A bevel wheel without a hub must drive an 8 mm cross shaft inside a narrow gearbox. There is no room for a hub behind the wheel, so this piece joins wheel and shaft from the toothed side.

- Datum: the wheel's flat front face, which is usable out to 12.8 mm radius.
- Wheel: two 2.5 mm dowel holes, 12.8 mm apart across the centre.
- Shaft: ground to 7.98 mm, with a 3 mm cross hole 8 mm from the datum, at right angles to the line of the dowels.
- Torque: 9 N m peak, in both directions.
- Room: the mating pinion comes within 13.4 mm of the shaft's axis; a bearing stands 21 mm from the datum.
- Grease and some dust are present.
- Two are needed a year.

Torque enters through the dowels and leaves through the cross hole, so a plain sleeve is enough. I turn it from 303 stainless bar, which cuts cleanly and doesn't rust, and ream its 8 mm bore.

An outside diameter of 18 mm leaves 1.15 mm of metal inside each dowel hole and 1.35 mm outside. It also keeps more than 4 mm from the pinion. The 12 mm length puts 2.5 mm of metal beyond the cross hole.

The dowel holes are 5 mm deep and stop 1.5 mm before the cross hole. At 9 N m, each 5 mm wall takes 9 / 0.013 = 692 N from the cross pin. Over 3 × 5 mm that is 46 MPa, which 303 carries easily.

The model, in FreeCAD:

```python
"""Gear boss. The bevel wheel's reversed boss; z = 0 bears on the wheel."""

import FreeCAD as App
import Part
from FreeCAD import Vector

AXLE_D = 8
END_CHAMFER = 0.3
WHEEL_SEAT = 8
BOSS_D, BOSS_L, BOSS_PIN_R, BOSS_PIN_DEPTH = 18, 12, 6.4, 5
CROSS_PIN_D = 3
HUB_PIN_D = 2.5
Y = Vector(0, 1, 0)

boss = Part.makeCylinder(BOSS_D / 2, BOSS_L, Vector(0, 0, -BOSS_L))
boss = boss.cut(Part.makeCylinder(AXLE_D / 2, BOSS_L, Vector(0, 0, -BOSS_L)))
boss = boss.makeChamfer(END_CHAMFER, [e for e in boss.Edges if isinstance(e.Curve, Part.Circle)])

for x in (-BOSS_PIN_R, BOSS_PIN_R):
    boss = boss.cut(Part.makeCylinder(HUB_PIN_D / 2, BOSS_PIN_DEPTH, Vector(x, 0, -BOSS_PIN_DEPTH)))

cross_pin_l = BOSS_D + 1
boss = boss.cut(Part.makeCylinder(CROSS_PIN_D / 2, cross_pin_l, Vector(0, -cross_pin_l / 2, -WHEEL_SEAT), Y))

result = boss
Part.show(result)
```
